This wall closes the rear of a hand-pushed fogger's mains bay and carries the push handle. Datum: cabinet middle (y), ground (z).
- It is welded between side walls 394 mm apart. Their 1 mm ledges, top at z 510, reach in to y ±178. The bay's floor has its underside at z 226.
- Handle clamps: y ±160, z 275, 379 and 495, each with two M6 screws 50 apart across. A push puts 240 N into the wall at each top clamp and pulls 160 N at each bottom one. A cross rib is welded behind at z 507.
- Mains inlet at (−80, 267): opening 27.5 × 47.5, M3 screws 29 above and below.
- Vented cover: M3 at (±92, 503) and (±105, 303).
- To be reached from outside: screws at (160, 391), (−160, 277), (−160, 487), and gear within y −107 to 100, z 314 to 492.

No hand can hold nuts inside. Damp air; 400 a year.

Everything asked of this wall lies in one plane, so it is a flat laser-cut blank of 1.5 mm DC01, powder coated after welding. At 400 a year no tool is needed, and one cut places every hole.

The top corners are notched round the ledges with 0.2 mm to spare. A window of 222 × 184, centred at z 403, opens the gear to a screwdriver. It ends at y ±111, which leaves nearly 20 mm of sheet beside the nearest clamp holes.

Since nobody can hold a nut inside, all threads are pressed-in clinch nuts: twelve holes of 8.7 for the M6 and six of 4.2 for the M3. The top clamps lie 12 mm below the rib, so most of the push goes into the rib and not into bending the sheet. Three 10.5 holes let a driver through to the bay's screws while the handle is off.

CAD program (CadQuery, mm):

```python
"""Rear panel."""

import cadquery as cq

SKIN = 1
FRAME = 1.5
CLINCH = {3: (4.2, 6.3, 1.5), 4: (5.4, 7.9, 2), 5: (6.4, 8.7, 2), 6: (8.7, 11, 4)}  # self-clinching nuts: hole, body, height
HALF = 198
SEAM_Z = 510
BELLY_Z = 226
INSIDE = HALF - SKIN
LEDGE = 20  # the side panels' flange under the deck
COVER_SCREWS = [(0, s * y, z) for y, z in ((92, 503), (105, 303)) for s in (-1, 1)]
REAR_WINDOW, REAR_WINDOW_Z = (222, 184), 403
INLET_AT = (0, -80, 267)
INLET_CUT = (27.5, 47.5)
INLET_PITCH = 58
INLET_SCREWS = [(0, INLET_AT[1], INLET_AT[2] + s * INLET_PITCH / 2) for s in (-1, 1)]
BULKHEAD_X = 228
ACCESS_HOLE = 10.5  # for a plate screw on its driver, behind the legs of the handle
LEG_Y = 160
SADDLE_ZS = (275, 379, 495)
SADDLE_PITCH = 50
SADDLES = [(0, s * LEG_Y, z) for s in (-1, 1) for z in SADDLE_ZS]
SADDLE_SCREWS = [(x, y + s * SADDLE_PITCH / 2, z) for x, y, z in SADDLES for s in (-1, 1)]
PLATE_STANDOFF = 10
PLATE_BACK = BULKHEAD_X + FRAME - PLATE_STANDOFF
PLATE_SCREWS = [(PLATE_BACK, y, z) for y, z in ((LEG_Y, 391), (-LEG_Y, 277), (-LEG_Y, 487), (31, 485))]


def holes(points, d, depth=12):
    return cq.Workplane("YZ").pushPoints([(y, z) for _, y, z in points]).circle(d / 2).extrude(depth / 2, both=True)


def window(size, y, z, radius):
    return cq.Workplane("YZ").center(y, z).rect(*size).extrude(FRAME).edges("|X").fillet(radius)


def end_wall(bottom):
    """A wall between the side panels, notched for their ledges."""
    edge = HALF - LEDGE - 0.2
    half = [(0, bottom), (INSIDE, bottom), (INSIDE, SEAM_Z - 2 * SKIN), (INSIDE - SKIN, SEAM_Z - SKIN), (edge, SEAM_Z - SKIN), (edge, SEAM_Z), (0, SEAM_Z)]
    return cq.Workplane("YZ").polyline(half).mirrorY().extrude(FRAME)


result = (
    end_wall(BELLY_Z)
    .cut(window(REAR_WINDOW, 0, REAR_WINDOW_Z, 10))
    .cut(window(INLET_CUT, *INLET_AT[1:], 1.5))
    .cut(holes(COVER_SCREWS + INLET_SCREWS, CLINCH[3][0]))
    .cut(holes(SADDLE_SCREWS, CLINCH[6][0]))
    .cut(holes([(0, y, z) for _, y, z in PLATE_SCREWS if abs(y) == LEG_Y], ACCESS_HOLE))
)
```
